A roller presses on the back of the cutter's drive belt. It must stand off from the arm that carries it, so that it runs in line with the belt.

Take the arm's outer face as zero. The belt's middle lies at 52 mm. The roller's fixed core is 50 mm long, 20 mm outside with a 12.1 mm bore, and must sit centred on the belt. One M12 bolt passes through core and spacer into a thread in the arm, which is 30 mm wide there. It is tightened to 20 kN.

The belt pushes on the roller with up to 600 N, square to the bolt. The joint must not open, or the roller tilts and the belt walks off. Dust and wet grass; 150 a year.

The core's inner end must lie at 52 - 25 = 27 mm, so that is the length. What remains to choose is the section, and it has to keep the joint shut.

I take 22 mm outside with a 12.2 mm bore. That covers the end of the 20 mm core and stays on the 30 mm arm. At the arm's face the belt bends the stack with 600 × 52 = 31 N m, or 37 MPa at the edge of the contact. The bolt's 20 kN presses the same ring with 85 MPa, so the face never lifts.

Square ends decide whether the roller runs true. The sleeve is therefore turned and parted from bar, in free-cutting steel because nothing is welded to it. It is zinc plated against wet grass. Small 0.4 mm chamfers keep burrs off the faces at the outer edges. The bore's edges are drawn sharp and must be deburred at both ends, since a burr there would tilt the roller as well.

The model, in CadQuery:

```python
"""Tensioner spacer."""

import cadquery as cq

M12_BORE = 12.2  # of bushes on M12 bolts
CUT_Y = 400
PLATE_T = 5
PLATE_Y = CUT_Y + PLATE_T
SIDE_BELT_Y = 472
SIDE_PULLEY_Y1 = 497
ARM_T = 15

ROLL_Y = 2 * SIDE_BELT_Y - SIDE_PULLEY_Y1
TENSIONER_SPACER = (22, ROLL_Y - PLATE_Y - ARM_T)
od = TENSIONER_SPACER[0]
bore = M12_BORE
length = TENSIONER_SPACER[1]
lead = 0.4

sleeve = (
    cq.Workplane("XY")
    .circle(od / 2)
    .extrude(length)
    .edges("%CIRCLE")
    .chamfer(lead)
    .faces(">Z")
    .workplane()
    .hole(bore)
)

result = sleeve
```
